The litter bin of a floor sweeper has one bent 2 mm aluminium sheet, 203 mm wide, for floor, front and back; this part closes its left side. Datum is the floor's rear edge. The floor climbs 11 mm over 437 mm forward, the front rises from 449 mm forward and 41 mm up, and the back stands square to the floor for 65 mm, then leans out to 37 mm behind at 293 mm up, where its own rim reaches forward to 17 mm behind datum. A foam strip 20 mm wide needs a level rim at 293 mm to seal on; it runs round the outside of the machine's two bins, not over the gap between them. Two 20 mm aluminium bars cross the bin 257 mm up, at 46 and 216 mm forward. A person lifts the full bin, 23 kg, by the bar at 216 mm; another bin stands 2 mm away. Two per machine, 600 a year.

The bin is lifted by hand, so every part of it should be light, and it must weld to aluminium sheet and bars. The side is laser-cut from 2 mm 5052, which bends well, and stays bare.

Its outline follows the outer face of the bent sheet, so it covers that sheet's edges and the corner can be welded from outside. This keeps the bin at 203 + 2 × 2 = 207 mm wide. Behind the flange, a side that stops 288.5 mm up, just under the bend, leaves a slot 2.5 mm high and about 18 mm long between itself and the back sheet's rim, below the foam. So the side rises there to 292 mm, parted from the flange by a 0.5 mm slit and rounded at the rear to follow the bent sheet. It covers half of the rim's 2 mm edge, and the 1 mm left above it gives the weld room to close the corner and the slit.

One bend turns the top 20 mm inward. On the left bin that flange is the seat for the foam, and on both bins it stiffens the long upper edge between the bars. It ends 0.5 mm short of the back sheet's rim, so the two lie level without overlapping.

On the right bin the flange lies beside the left bin, and no foam covers the 2 mm gap between them: left open, it lets litter fall through and air leak in. So a rubber strip 30 mm wide and 1.5 mm thick is glued along the right bin's flange after welding, with 15 mm of it reaching over the gap, 13 mm of that on the left bin's rim. It is 476 mm long, from the bin's front edge to 10 mm under the foam at the back. The strip is a separate piece, and the model, which shows the side alone, lacks it. The right bin goes in last and comes out first.

The lifting bar puts about 113 N into each side through the weld round its end. The side has no hole there, so no litter leaks out.

The model, in build123d:

```python
"""Left hopper side. The datum, the floor's rear edge, lies at x = 736, z = 143; forward is -x, and y = 0 is the bin's middle."""

import math
from build123d import *

DECK_Z = 443
HOPPER_X0 = 287
HOPPER_X1 = 736
HOPPER_END = 773
HOPPER_Z0 = 143
HOPPER_Z1 = DECK_Z - 7
HOPPER_FLANGE = 20
BIN_W = 207
BIN_T = 2
BIN_CHIN = (12, 30)
BIN_KNEE = 65
HOPPER_RISE = 1.5


def sin(a):
    return math.sin(math.radians(a))


def cos(a):
    return math.cos(math.radians(a))


def tan(a):
    return math.tan(math.radians(a))


def side_plane(y):
    """Sketches read (x, z); they extrude toward -y."""
    return Plane((0, y, 0), (1, 0, 0), (0, -1, 0))


def outline(*corners):
    """A face through corners (u, v) or (u, v, radius)."""
    face = Face(Wire.make_polygon([c[:2] for c in corners]))
    for c in corners:
        if len(c) > 2:
            face = face.fillet_2d(c[2], [min(face.vertices(), key=lambda v: math.dist((v.X, v.Y), c[:2]))])
    return face if face.normal_at().Z > 0 else -face


def end_plane(x):
    """Sketches read (y, z); they extrude toward +x."""
    return Plane((x, 0, 0), (0, 1, 0), (1, 0, 0))


def bent(t, *line):
    """The section of a sheet that lies to the left of a line; its bends are (u, v, inner radius)."""
    points = [Vector(p[:2]) for p in line]
    lefts = [Vector(a.Y - b.Y, b.X - a.X).normalized() for a, b in zip(points, points[1:])]
    near, far = [], []
    for p, given, a, b in zip(points, line, [lefts[0], *lefts], [*lefts, lefts[-1]]):
        q = p + (a + b) * (t / (1 + a.dot(b)))
        outer = t * (a.cross(b).Z > 0)
        near.append((p.X, p.Y, *(r + outer for r in given[2:])))
        far.append((q.X, q.Y, *(r + t - outer for r in given[2:])))
    return outline(*near, *far[::-1])


def toward(p, angle, length):
    """The point so far from p, in a sketch."""
    return p[0] + length * cos(angle), p[1] + length * sin(angle)


def hopper_floor(x):
    return HOPPER_Z0 + (HOPPER_X1 - x) * tan(HOPPER_RISE)


CHIN_X = HOPPER_X0 + BIN_CHIN[0]
BIN_LINE = [(HOPPER_X0, HOPPER_Z1 - 2 * BIN_T - 0.5), (HOPPER_X0, hopper_floor(CHIN_X) + BIN_CHIN[1], BIN_T), (CHIN_X, hopper_floor(CHIN_X), BIN_T), (HOPPER_X1, HOPPER_Z0, BIN_T),
            (*toward((HOPPER_X1, HOPPER_Z0), 90 - HOPPER_RISE, BIN_KNEE), BIN_T), (HOPPER_END, HOPPER_Z1, BIN_T), (HOPPER_END - HOPPER_FLANGE, HOPPER_Z1)]
s = -1

y, top = BIN_W / 2, BIN_LINE[0][1]
rim_x, rim_z = HOPPER_END - HOPPER_FLANGE, HOPPER_Z1 - BIN_T / 2  # behind the flange the side covers half the edge of the back sheet's rim
line = [(s * y, HOPPER_Z1 - 20), (s * y, HOPPER_Z1, BIN_T), (s * (y - HOPPER_FLANGE), HOPPER_Z1)]
with BuildPart() as side:
    with BuildSketch(end_plane(HOPPER_X0)):  # on the right bin a rubber strip is glued along this flange, over the gap between the bins
        add(bent(BIN_T, *line[::s]))
    extrude(amount=HOPPER_END - HOPPER_FLANGE - 0.5 - HOPPER_X0)
    with BuildSketch(side_plane(s * (y - BIN_T / 2))):
        add(outline(*[(*p[:2], *(r + BIN_T for r in p[2:])) for p in BIN_LINE[:5]], (HOPPER_END - 0.2, rim_z, 2 * BIN_T), (rim_x, rim_z), (rim_x, top)))
    extrude(amount=BIN_T / 2, both=True)

result = side.part
```
